The free-turning nose wheels of our robotic mower are each built from two copies of one part, joined at the wheel's middle plane. That part is yours. Distances count from the middle plane.

Each copy holds a 608 bearing, 22 mm outside and 7 wide, from 12 to 19. An 8 mm axle passes through. Beyond the bearing a clip of 15 mm diameter, or a cross pin 12 mm long, needs room out to 21.

The rubber tyre has a bore of 82 mm and its sides stand at 23. A tongue inside it, 3 mm wide and centred on the middle plane, reaches in to 78.2 mm diameter. It has four gaps, 6 mm wide and 90° apart, by which the tyre is to be driven round.

Take 120 N on a wheel for a bump over a kerb. It runs in mud and wet grass, with frost in storage. Quantity: 80,000 a year.

Half of 120 N on a 22 x 7 mm seat is only 0.4 MPa, so unfilled PP is strong enough, and as an impact copolymer it is tough in the cold. It also welds well, which closes the wheel round the tyre without screws. Hot-plate welding takes about 0.5 mm off each copy, though. If the rings that meet at hub and rim ended on the middle plane, the groove for the 3 mm tongue would close to 2 mm. Both rings are therefore moulded 0.5 mm proud of the middle plane and melt down to it, while the teeth end on it.

One injection mould serves all copies, because the part mates with itself. Two pegs at 27 mm radius enter two sockets of the opposite copy, with about 0.25 mm of play.

The rim is cut back 2 mm as far as 1.5 mm from the middle plane. Two copies thus form a groove that holds the tyre's tongue, and four teeth, 6 mm wide, fill the tongue's gaps.

The bearing stands against a shoulder at 12. Six crush ribs reach 0.12 mm into its seat and take up the moulding tolerance. Outside the bearing the hub opens to 27 mm, which clears clip and pin. The outer face is a 2.5 mm disc, and four ribs behind it run from hub to rim.

The model, in FreeCAD:

```python
"""Caster half. Two of these are welded face to face inside the tyre; two pegs of each locate the other."""

import math
import FreeCAD as App
import Part
from FreeCAD import Vector

CASTER_W, CASTER_RIM_R, CASTER_BEARING = 46, 41, 12
CRUSH = 0.12  # ribs in a moulded bearing seat stand so far into the ring
MELT = 0.5  # the rings at hub and rim stand so far past the middle plane, and are melted down to it


def tan(degrees):
    return math.tan(math.radians(degrees))


def polar(radius, degrees):
    return radius * math.cos(math.radians(degrees)), radius * math.sin(math.radians(degrees))


def hull(*outlines):
    """A solid with straight sides from outline to outline."""
    return Part.makeLoft(list(outlines), True, True)


def post(at, z0, z1, d, lean=0.6):
    """A boss or a core pin, d across at z0 and narrowing toward z1."""
    base, axis, height = Vector(at[0], at[1], z0), Vector(0, 0, z1 - z0), abs(z1 - z0)
    if lean:
        return Part.makeCone(d / 2, d / 2 - height * tan(lean), height, base, axis)
    return Part.makeCylinder(d / 2, height, base, axis)


def hole(at, z0, z1, d):
    return post(at, z0, z1, d, 0)


def rib(a, b, z0, z1, thick=2.0, lean=0.6):
    """A rib from a to b, so thick at its root z0."""
    a, b = Vector(a[0], a[1], 0), Vector(b[0], b[1], 0)
    along = (b - a).normalize()
    across = along.cross(Vector(0, 0, 1))
    levels = ((z0, 0), (z1, abs(z1 - z0) * tan(lean)))
    return hull(*(Part.makePolygon([end + along * (way * less) + across * (side * (thick / 2 - less)) + Vector(0, 0, z)
                                    for end, way, side in ((a, 1, 1), (b, -1, 1), (b, -1, -1), (a, 1, -1), (a, 1, 1))])
                  for z, less in levels))


def section(profile, y=0):
    """A face (x, z) that stands at y."""
    points = [Vector(x, y, z) for x, z in profile]
    return Part.Face(Part.makePolygon(points + points[:1]))


def lengthwise(profile, y0, y1):
    """A section (x, z) drawn along y."""
    return section(profile, y0).extrude(Vector(0, y1 - y0, 0))


def round_about(shape, count, start=0.0):
    return [shape.rotated(Vector(0, 0, 0), Vector(0, 0, 1), start + 360 * i / count) for i in range(count)]


def crush_ribs(bore, z0, z1):
    """Six ribs in the seat of a bearing that is pressed in from z1 down to z0; each starts with a ramp."""
    r = bore / 2
    return round_about(lengthwise([(r - CRUSH, z0), (r + 0.5, z0), (r + 0.5, z1), (r + 0.1, z1), (r - CRUSH, z1 + math.copysign(1.2, z0 - z1))], -0.6, 0.6), 6, 15)


face, rim, seat = CASTER_W / 2 - 0.5, CASTER_RIM_R, CASTER_BEARING

# with the seat of a 608 bearing
profile = section([(9.2, -MELT), (11.5, -MELT), (11.7, seat - 2.5), (13.5, seat - 2.5), (13.6, seat + 5), (16, seat + 5), (16.1, face - 2.5), (rim - 4.1, face - 2.5),
                   (rim - 3.8, -MELT), (rim - 2, -MELT), (rim - 2, 1.5), (rim + 0.2, 1.5), (rim, face - 0.8), (rim - 0.8, face),
                   (14, face), (13.5, seat + 7.5), (11.5, seat + 7.5), (11.025, seat + 7), (10.955, seat), (9.35, seat)])
half = profile.revolve(Vector(0, 0, 0), Vector(0, 0, 1), 360)

spoke = rib((11.3, 0), (rim - 3, 0), face - 1.5, 1.5, 1.8)
spoke = spoke.cut(hole((0, 0), seat - 1, face, 26)).cut(hole((0, 0), seat + 6, face, 30))
half = half.multiFuse([*round_about(spoke, 4),
                       *(post(polar(27, a), face - 1, 0, 8) for a in (135, 315)),
                       *(post(polar(27, a), face - 1, -4, 4.4) for a in (45, 225)),
                       *round_about(rib((rim - 3, 0), (rim - 0.2, 0), 0, 1.5, 6, 0), 4, 45)])  # teeth that key the tyre
half = half.removeSplitter()

for a in (135, 315):
    half = half.cut(post(polar(27, a), 0, face - 2.5, 4.2))
half = half.multiFuse(crush_ribs(22, seat, seat + 7)).removeSplitter()

result = half
Part.show(result)
```
